A watertight case holds both drive motors and the control board of a pool robot. Datum: the middle of the lid's face.
- It sits between 2.5 mm side plates 200 mm apart and is carried in a 52.2 mm hole in each. The holes' axes are 76.1 below the datum, the left one 24.6 ahead and the right one 24.6 behind.
- Through each hole slides a 47 mm sealed cartridge, its O-ring 7 mm inside the case's end, with four M5 screws on a 32 mm radius, at 45 degrees to the level. Behind it is a motor 45 across; the motors reach 126 mm from 64 out on their own side.
- The lid has eight M4 screws: 30 and 88 out, 62.5 fore and aft. A 3 mm cord seals it.
- Cable glands at the rear: M25, 66 left, 55 down; M16, 66 right, 37 down.
- Room: 68 fore and aft, but from 65 down only 61 ahead and 64 behind; 122 down.
- 3 m of chlorinated water; test 0.5 bar.
- 150 a year.

The case is a deep box with thick ends, thin walls and pads for the glands. Milling that from solid would turn most of the block into chips, and welded seams are hard to keep tight. At 150 a year a sand casting in A356 suits it, cast rim down over a core, with 1.2 degrees of draft.

Walls are 4 mm. At 0.5 bar a wall 106 mm high sees roughly 0.5 x 0.05 x 106² / 4² = 18 MPa. The ends are 15 mm thick for the cartridges' bores and M5 threads.

On each end a pilot, 52 across and 2 high, sits in the side plate and carries the case even with the drives out. Its chamfered mouth leads the O-ring in.

The rim is 12 mm thick and 133 wide, with a seal groove 4 wide and 2.3 deep inside the screws. Rear pads thicken the wall for the gland threads. The casting is impregnated against pores, leak tested and painted with epoxy.

The part in CadQuery (millimetres):

```python
"""Drive case."""

import math
import cadquery as cq

SIDES = (-1, 1)  # left, right
PITCH = {3: 0.5, 4: 0.7, 5: 0.8, 6: 1, 8: 1.25, 10: 1.5, 12: 1.5, 16: 1.5, 25: 1.5}
EDGE = 0.5  # lead-in chamfer
WHEEL_R = 65.9
TRACK_T = 5  # thickness of the rubber track that runs round the drive wheel
AXLE_Z = WHEEL_R + TRACK_T
MODULE = 2
PINION_TEETH = 18
GEAR_TEETH = 45
CENTRES = MODULE * (PINION_TEETH + GEAR_TEETH) / 2
STAGGER = 23  # the left motor leans forward of the axle by this angle, the right one back
MOTOR_OFF = CENTRES * math.sin(math.radians(STAGGER))
MOTOR_Z = AXLE_Z + CENTRES * math.cos(math.radians(STAGGER))
SIDE_X = 100
CASE_Z = 95
CASE_TOP = 205
CASE_HALF = 56
CASE_WALL = 4
CASE_END = 15
CASE_DRAFT = 1.2
CASE_R = 10
CASE_PILOT_D, CASE_PILOT, CASE_BORE_DEEP = 52, 2, 21  # a pilot on each end carries the case in its side plate
RIM_HALF = 66.5
RIM_T = 12
GROOVE_OUT = 4.5
GROOVE_W = 4
GROOVE_DEEP = 2.3
LID_SCREW_X = (-88, -30, 30, 88)
LID_SCREW_Y = 62.5
PAD_X, PAD_W, PAD_HALF, PAD_LOW, CORD_GLAND_Z, PUMP_GLAND_Z = 66, 40, 62, 128, 150, 168
BARREL_D = 47
FLANGE_SCREW_R = 32


def tan(angle):
    return math.tan(math.radians(angle))


def outline(points):
    """A polygon from (u, v) or (u, v, radius) corners."""
    sketch = cq.Sketch().polygon([p[:2] for p in points + points[:1]])
    for u, v, radius in (p for p in points if len(p) == 3):
        sketch = sketch.vertices(cq.selectors.NearestToPointSelector((u, v, 0))).fillet(radius).reset()
    return sketch


def tapped_hole(d, depth):
    """A blind tapped hole that goes down from z = 0."""
    core, drilled = (d - PITCH[d]) / 2, depth + 2 * PITCH[d]
    points = [(0, -drilled - core / tan(70)), (core, -drilled), (core, -depth), (d / 2, -depth), (d / 2, 0), (0, 0)]
    return cq.Workplane("XZ").polyline(points).close().revolve(360, (0, 0), (0, 1)).val()


LID_SCREWS = [(x, s * LID_SCREW_Y) for s in SIDES for x in LID_SCREW_X]
ROOM = (2 * (SIDE_X - CASE_END), 2 * (CASE_HALF - CASE_WALL))  # the opening at the rim
CASE_H = CASE_TOP - CASE_Z
CASE_GLANDS = [(25, -PAD_X, CORD_GLAND_Z - CASE_TOP), (16, PAD_X, PUMP_GLAND_Z - CASE_TOP)]
CASE_THREAD = 9


def rounded(length, width, radius):
    return cq.Sketch().rect(length, width).vertices().fillet(radius).reset()


def drafted(length, width, radius, top, low, centre=(0, 0)):
    """A rounded block of these sizes at z = 0, which narrows downward by the casting's draft."""
    levels = []
    for z in (low, top):
        grow = z * tan(CASE_DRAFT)
        levels.append(rounded(length + 2 * grow, width + 2 * grow, radius + grow).moved(cq.Location((*centre, z))))
    return cq.Workplane("XY").placeSketch(*levels).loft(ruled=True)


def case_body():
    """The outside as cast, rim on z = 0."""
    half = [
        (RIM_HALF, 0),
        (RIM_HALF - RIM_T * tan(CASE_DRAFT), -RIM_T),
        (CASE_HALF - RIM_T * tan(CASE_DRAFT), -RIM_T),
        (CASE_HALF - CASE_H * tan(CASE_DRAFT), -CASE_H),
    ]
    body = cq.Workplane("YZ").polyline(half + [(-y, z) for y, z in reversed(half)]).close().extrude(SIDE_X, both=True)
    for s in SIDES:
        body = body.union(drafted(PAD_W, 20, 5, 0, PAD_LOW - CASE_TOP, (s * PAD_X, PAD_HALF + 3.5 - 10)))
    ledges = [(s, -RIM_T, 0, SIDE_X) for s in SIDES] + [(1, PAD_LOW - CASE_TOP, s * PAD_X, PAD_W / 2 - 2.2) for s in SIDES]
    for s, z, x, half_length in ledges:  # the fillets under the rim and the pads
        wall = CASE_HALF + z * tan(CASE_DRAFT)
        root = outline([(s * (wall - 1), z + 1), (s * (wall + 3.2), z + 1), (s * (wall + 3.2), z), (s * wall, z, 3), (s * (wall - 0.1), z - 3.2), (s * (wall - 1), z - 3.2)])
        body = body.union(cq.Workplane("YZ", origin=(x - half_length, 0, 0)).placeSketch(root).extrude(2 * half_length))
    for x, s in [(c * PAD_X + s * PAD_W / 2, s) for c in SIDES for s in SIDES]:  # and those beside the pads
        root = outline([(-s, -1), (-s, 3.2), (-s * 0.1, 3.2), (0, 0, 2.5), (s * 3.2, -0.1), (s * 3.2, -1)])
        levels = [
            root.moved(cq.Location((x + s * z * tan(CASE_DRAFT), CASE_HALF + z * tan(CASE_DRAFT), z)))
            for z in (PAD_LOW - CASE_TOP, 1 - RIM_T)
        ]
        body = body.union(cq.Workplane("XY").placeSketch(*levels).loft(ruled=True))
    return body


def case_room(top):
    """What the core leaves free, up to that height."""
    return drafted(*ROOM, CASE_R, top, CASE_WALL - CASE_H).faces("<Z").edges().fillet(4)


def lid_ring(out):
    line = rounded(ROOM[0] + 2 * out, ROOM[1] + 2 * out, CASE_R + out)
    return cq.Workplane("XY").placeSketch(line).extrude(-GROOVE_DEEP)


groove = lid_ring(GROOVE_OUT + GROOVE_W / 2).cut(lid_ring(GROOVE_OUT - GROOVE_W / 2))
# The pilot fills the side plate's hole, and its mouth leads the cartridge's O-ring in.
pilot = (
    cq.Workplane("XZ")
    .polyline([
        (BARREL_D / 2, 0),
        (CASE_PILOT_D / 2, 0),
        (CASE_PILOT_D / 2, CASE_PILOT - EDGE),
        (CASE_PILOT_D / 2 - EDGE, CASE_PILOT),
        (BARREL_D / 2 + 1, CASE_PILOT),
        (BARREL_D / 2, CASE_PILOT - 1),
    ])
    .close()
    .revolve(360, (0, 0), (0, 1))
    .val()
)
flange_screw = tapped_hole(5, CASE_THREAD)

case = case_body().cut(case_room(1))
case = case.cut(
    cq.Workplane("XY")
    .box(2 * SIDE_X, 10, CASE_H, centered=(True, False, False))
    .translate((0, PAD_HALF, -RIM_T - 2 - CASE_H))
)
case = case.cut(groove)
case = case.cut(cq.Workplane("XY").pushPoints(LID_SCREWS).circle(4 / 2).extrude(-RIM_T))
for s in SIDES:
    end = cq.Plane(origin=(s * SIDE_X, s * MOTOR_OFF, MOTOR_Z - CASE_TOP), xDir=(0, 1, 0), normal=(s, 0, 0))
    case = (
        case.union(cq.Workplane(obj=pilot.moved(end.location)))
        .cut(cq.Workplane(end).circle(BARREL_D / 2).extrude(-CASE_BORE_DEEP))
        .cut(
            cq.Workplane(end)
            .polarArray(FLANGE_SCREW_R, 45, 360, 4)
            .eachpoint(lambda place: flange_screw.moved(place), True)
        )
    )
for d, x, z in CASE_GLANDS:
    case = case.cut(cq.Workplane("XZ", origin=(x, PAD_HALF, z)).circle(d / 2).extrude(16))

result = case
```
